- The threaded outlet under a drone's 10 litre pesticide tank.
- Datum: the tank's underside, a flat about 52 mm wide with a 25 mm hole in its 3 mm HDPE wall.
- A screwed cover with a hose barb fits from below. It has a thread groove for a 42.4 mm crest, 40 mm root and 4 mm pitch, and its rim reaches up to 2.2 mm below the datum.
- The cover's flat seal, 42 mm outside and 30 mm bore, presses on the outlet's lip 16 mm below the datum.
- A conical filter stands on the cover. It is 23.6 mm across near the lip and 18.5 mm across 2 mm below the datum.
- The joint to the tank must be permanent and tight, with nothing that pesticide can attack.
- Cover tightened by hand, about 2 N·m.
- 3,000 a year.

HDPE is chosen because the tank is HDPE: the two can be spin-welded, with no glue or gasket in the pesticide. The part is round for the same reason.

A 48 mm flange gives the weld its face and still fits on the 52 mm flat. A short pilot, 0.2 mm smaller in radius than the hole, centres the part while it spins. It ends 1 mm below the tank's inside floor, so it dams no liquid.

Below the flange is a tube with a 40 mm root diameter and a 3 mm wall. Two turns of thread begin 4 mm from the lip. The lip is flat and lies wholly under the seal. Inside, the bore narrows to 21.4 mm near the tank, which clears the filter.

The mould parts through the axis, but one slide forms the whole lip, so no parting line crosses the seal.

The model, in build123d:

```python
"""Outlet spigot. Spin-welded under the sump; z runs inward from its lip."""

import math
from collections import namedtuple
from build123d import *

Thread = namedtuple("Thread", "root crest pitch land play")  # coarse, right-handed, with flanks of 60 degrees
DRAIN_BORE, DRAIN_L, DRAIN_THREAD = 25, 16, Thread(root=40, crest=42.4, pitch=4, land=0.8, play=0.2)
DRAIN_START = 4
TANK_TURNS = 2


def tan(angle):
    return math.tan(math.radians(angle))


def inset(points, by):
    """The polygon with every side moved inward, counter-clockwise."""
    corners = [Vector(p) for p in points]
    if sum(a.cross(b).Z for a, b in zip(corners, corners[1:] + corners[:1])) < 0:
        corners.reverse()
    normals = [Vector(0, 0, 1).cross(b - a).normalized() for a, b in zip(corners, corners[1:] + corners[:1])]
    moved = [c + (m + n) * (by / (1 + m.dot(n))) for c, m, n in zip(corners, normals[-1:] + normals, normals)]
    return [(p.X, p.Y) for p in moved]


def turned(profile, plane=Plane.XY):
    """A profile of (radius, height), revolved about the plane's normal."""
    with BuildPart() as part:
        with BuildSketch(Plane.XZ):
            Polygon(*inset(profile, 0), align=None)
        revolve(axis=Axis.Z)
    return plane.location * part.part


def coils(thread, start, turns, groove=False):
    """The ridge of a thread, which runs up from +x at the height start, or the groove that takes it."""
    play = thread.play if groove else 0
    foot, crest, land = thread.root / 2 - 0.3, thread.crest / 2 + play, thread.land / 2 + play / 2
    base = land + (crest - foot) * tan(30)
    with BuildPart() as coil:
        with BuildLine():
            Helix(thread.pitch, thread.pitch, foot)
        with BuildSketch(Plane.XZ):
            Polygon((foot, -base), (crest, -land), (crest, land), (foot, base), align=None)
        sweep(is_frenet=True)
    return [Pos(0, 0, start + k * thread.pitch) * coil.part for k in range(turns)]


root, pilot = DRAIN_THREAD.root / 2, DRAIN_BORE / 2 - 0.2
with BuildPart() as spigot:
    add(turned([(root - 3, 0), (root, 0), (root, DRAIN_L - 1.8), (root + 4, DRAIN_L - 1.6), (root + 4, DRAIN_L), (pilot, DRAIN_L), (pilot - 0.3, DRAIN_L + 2),
                (pilot - 1.7, DRAIN_L + 2), (pilot - 1.6, DRAIN_L - 2), (root - 3.2, DRAIN_L - 2)], Plane(Rot(Z=90))))
    add(coils(DRAIN_THREAD, DRAIN_START, TANK_TURNS))

result = spigot.part
```
